This is the closed end and hanging eye of a grapple's cylinder, which pushes with 81 kN (100 kN when pried), pulls with 56 kN and sees 320 bar. Measured from the hanging pin's axis, it hangs between fixed bosses 61 mm apart on two flanged bushes (39 mm seats 22.5 mm long, flanges 46 × 5 mm); a tube of 63 mm bore and 75 mm outside begins at 61 mm; the retracted rod stops at 55 mm with a 36 mm hexagon nut round it; a G1/4 elbow enters at 46 mm; and a 22 mm pipe union stands alongside, 48.5 mm off the cylinder's axis. The eye is greased through an M6 nipple, and 600 are needed a year.

One turned piece of S355 bar does three jobs, and welds well to the tube. The eye end is a 58 mm round stub, bored 39 mm across. Spot faces 24.5 mm from the middle stop the bushes' flanges, which then stand 59 mm over all and leave 2 mm of play between the bosses. Beside the bore about 507 mm² remains after the nipple's hole, so a 56 kN pull makes 110 MPa.

The body is 75 mm, like the tube. A 7 mm pilot centres the tube, and a 4 mm bevel opens the joint for a deep weld. The bevel starts at 57 mm, and the oil port's 23 mm spot face reaches 57.5 mm, 0.5 mm into it. In a port finished first, the bead would run onto the elbow's seat. So the port is drilled, spot-faced and tapped after welding, at the price of a second clamping. The cutter trims only the bead's edge, where the bevel is at most 0.5 mm deep. The oil way's leg from the recess is drilled before welding, while a short drill reaches it, and the tube is washed free of chips before the piston goes in. The model below shows the port finished and the bevel still empty.

The oil port goes in this solid part because the tube's 6 mm wall is too thin for a G1/4 thread. A 6 mm way leads from it to the recess. The recess is 46 mm wide, to clear the nut's 41.6 mm corners, and its floor at 55 mm is the rod's stop, 35.5 mm from the eye's bore.

The part in CadQuery (millimetres):

```python
"""Cylinder base."""

import math
import cadquery as cq

LEAD = 1  # lead-in chamfers
BASE_BORE = 39
BASE_FLANGE_D = 46
NIPPLE_D = 6
BORE = 63
BARREL_D = 75
STUB_D, STUB_TOP, STUB_FOOT, STUB_SEAT = 58, -32, 33, 24.5
BARREL_FROM = 61
BASE_FACE = 68
WELD_PREP = 4
RECESS_D, RECESS_FLOOR = 46, 55  # takes the piston's nut; the rod stops on its floor
PORT_AT, PORT_Z, PORT_SEAT_R, OIL_D, OIL_R = 150, 46, 35.5, 6, 15  # the piston side's port lies in the solid base
G14 = dict(name="G1/4", d=13.16, pitch=1.337, drill=11.8, stud=11, seat=23, hexagon=19, bore=5)
TAP_OVER, DRILL_OVER = 2.8, 6  # how far a port's thread and its tap drill go past the stud


def polar(centre, r, angle):
    return (centre[0] + r * math.cos(math.radians(angle)), centre[1] + r * math.sin(math.radians(angle)))


ORIGIN = (0, 0)


def radii(points):
    """The half section of a round piece, from its (diameter, z) corners."""
    return [(d / 2, z) for d, z in points]


def spin(points):
    return cq.Workplane("XZ").polyline(radii(points)).close().revolve(360, (0, 0, 0), (0, 1, 0))


def drilled(d, depth):
    """A drilled hole with its 118 degree point, below z = 0."""
    return spin([(0, 0), (d, 0), (d, -depth), (0, -depth - d / 2 / math.tan(math.radians(59)))])


def tapped_port(size):
    """The room of a BSP port, below z = 0."""
    thread = cq.Workplane("XY").circle(size["d"] / 2).extrude(-size["stud"] - TAP_OVER)
    return thread.union(drilled(size["drill"], size["stud"] + DRILL_OVER))


BASE = [(STUB_D - 3, STUB_TOP), (STUB_D, STUB_TOP + 1.5), (STUB_D, STUB_FOOT), (BARREL_D - 6, STUB_FOOT), (BARREL_D, STUB_FOOT + 3),
        (BARREL_D, BARREL_FROM - WELD_PREP), (BARREL_D - 2 * WELD_PREP, BARREL_FROM), (BORE - 0.2, BARREL_FROM),
        (BORE - 0.2, BASE_FACE - LEAD), (BORE - 0.2 - 2 * LEAD, BASE_FACE)]
RECESS = [(RECESS_D + 2 * LEAD, BASE_FACE), (RECESS_D, BASE_FACE - LEAD), (RECESS_D, RECESS_FLOOR)]
STUB_SEAT_D = BASE_FLANGE_D + 1

base = spin([(0, STUB_TOP), *BASE, *RECESS, (0, RECESS_FLOOR)])

for side in ("XZ", "ZX"):  # the bushes' flanges stop on these spot faces
    seat = cq.Workplane(side).workplane(offset=STUB_SEAT)
    base = base.cut(seat.circle(STUB_SEAT_D / 2).extrude(STUB_D / 2))
    base = base.copyWorkplane(seat).cskHole(BASE_BORE, BASE_BORE + 2 * LEAD, 90, depth=STUB_SEAT)

base = base.cut(cq.Workplane("YZ").circle(NIPPLE_D / 2).extrude(STUB_D / 2))

# drilled, spot-faced and tapped after welding: the spot face runs into the bevel
port = (
    cq.Workplane("XY")
    .circle(G14["seat"] / 2)
    .extrude(BARREL_D / 2 - PORT_SEAT_R)
    .union(tapped_port(G14))
    .union(drilled(OIL_D, PORT_SEAT_R - OIL_R + OIL_D))
    .rotate((0, 0, 0), (0, 1, 0), 90)
    .translate((PORT_SEAT_R, 0, PORT_Z))
    .rotate((0, 0, 0), (0, 0, 1), PORT_AT)
)
base = base.cut(port)

oil_way = drilled(OIL_D, RECESS_FLOOR - PORT_Z).translate((*polar(ORIGIN, OIL_R, PORT_AT), RECESS_FLOOR))
base = base.cut(oil_way)  # drilled before welding

result = base
```
